- **Job:** close the top of a field rover's battery box against dust and splashes. It comes off in the field with a screwdriver.
- **Datum:** the box's rim, z = 0, up positive; centre of the opening.
- **Box:** 77 x 126 outside. The opening is 72.2 x 121.2 with 4 mm corners. Its thin walls bow outward if a seal presses on them.
- **Rim:** along the opening's edge stands a tongue, 1.2 thick and 2 high. The lid must hold it from moving outward.
- **Screws:** two M3 come through the left wall, a short one, at z -4, 22 either side of the centre.
- **Contents:** the pack's top is at z -14.6; a plug and its leads in the middle reach z -3.
- **Number:** ten a year, no moulds.

Sealing on the rim would need screws all round. A plug with an O-ring seals on the opening's walls instead, and two side screws are enough.

The plug is 12 deep, which stays 2.6 above the pack, and has 0.3 of play a side. A 2.5 mm O-ring sits in a room 1.8 deep at z -8.7, so it is squeezed by about a quarter while the walls stand straight. To keep them so, a groove round the plug takes the tongue with 0.2 mm to spare outside it.

The screws enter above the O-ring, so water that follows them stays outside the seal. Behind the plug's 3.5 mm wall, two blocks give their inserts depth.

The middle is hollow up to z 2.6, for the plug and leads; 2.4 mm of top remains.

It is printed in PETG, solid, lying on its top. The plug then needs no support, only the O-ring's groove and the rounded edges do. The upper edges are rounded by 3 mm.

The model, in CadQuery:

```python
"""Battery lid. Its spigot hangs from z = 0, the box's rim, and carries the O-ring."""

import cadquery as cq

INSERT_GROWTH = 1
LEAD_IN = 0.5
BOX = (77, 126, 102)
BOX_WALL = 2.4
BOX_LID_T = 5
BOX_CORNER = 3.5
BOX_EDGE = 3
BOX_ROOM, BOX_RIM = (BOX[0] - 2 * BOX_WALL, BOX[1] - 2 * BOX_WALL), BOX[2] - BOX_LID_T
BOX_ROOM_R = 4
SPIGOT_H, SPIGOT_WALL, SPIGOT_PLAY = 12, 3.5, 0.3
BOX_GROOVE = (1.4, 2.4)
BOX_CORD_ROOM = (1.8, 3.4)
BOX_CORD_Z = BOX_RIM - 8.7
BOX_SCREWS = [(BOX[0] / 2 + i * 22, BOX_RIM - 4) for i in (-1, 1)]  # x, z, in the left wall


def rounded(size, radius, height, z=0, inset=0):
    """A block with round upright corners, standing at a height, drawn in by inset all round."""
    return (
        cq.Workplane("XY", origin=(0, 0, z))
        .box(size[0] - 2 * inset, size[1] - 2 * inset, height, centered=(True, True, False))
        .edges("|Z")
        .fillet(radius - inset)
    )


def border(size, radius, insets, height, z=0):
    """The strip between two insets of such a block."""
    outer, inner = (rounded(size, radius, height, z, inset) for inset in insets)
    return outer.cut(inner)


def block(x, y, z):
    """A box between the given limits."""
    return cq.Workplane("XY", origin=(x[0], y[0], z[0])).box(
        x[1] - x[0], y[1] - y[0], z[1] - z[0], centered=False
    )


screws, y = [(x - BOX[0] / 2, z - BOX_RIM) for x, z in BOX_SCREWS], BOX_ROOM[1] / 2 - SPIGOT_PLAY

lid = rounded(BOX, BOX_CORNER, BOX_LID_T).faces(">Z").edges().fillet(BOX_EDGE)
lid = lid.cut(rounded(BOX_ROOM, BOX_ROOM_R, BOX_GROOVE[1], inset=-BOX_GROOVE[0]))
rim = lid.faces("<Z").val().innerWires()[0]
lid = lid.newObject(rim.Edges()).chamfer(LEAD_IN)

lid = lid.union(rounded(BOX_ROOM, BOX_ROOM_R, SPIGOT_H + BOX_GROOVE[1], -SPIGOT_H, SPIGOT_PLAY))
lid = lid.faces("<Z").edges().chamfer(LEAD_IN)
lid = lid.cut(
    rounded(BOX_ROOM, BOX_ROOM_R, SPIGOT_H + BOX_LID_T - BOX_WALL, -SPIGOT_H, SPIGOT_PLAY + SPIGOT_WALL)
)
lid = lid.cut(
    border(
        BOX_ROOM,
        BOX_ROOM_R,
        (0, BOX_CORD_ROOM[0]),
        BOX_CORD_ROOM[1],
        BOX_CORD_Z - BOX_RIM - BOX_CORD_ROOM[1] / 2,
    )
)

for x, z in screws:
    lid = lid.union(
        block((x - 4.5, x + 4.5), (y - 9, y - SPIGOT_WALL), (z - 4.5, BOX_LID_T - BOX_WALL))
    )
lid = lid.cut(
    cq.Workplane("XZ", origin=(0, y, 0)).pushPoints(screws).circle((3 + INSERT_GROWTH) / 2).extrude(7.5)
)

result = lid
```
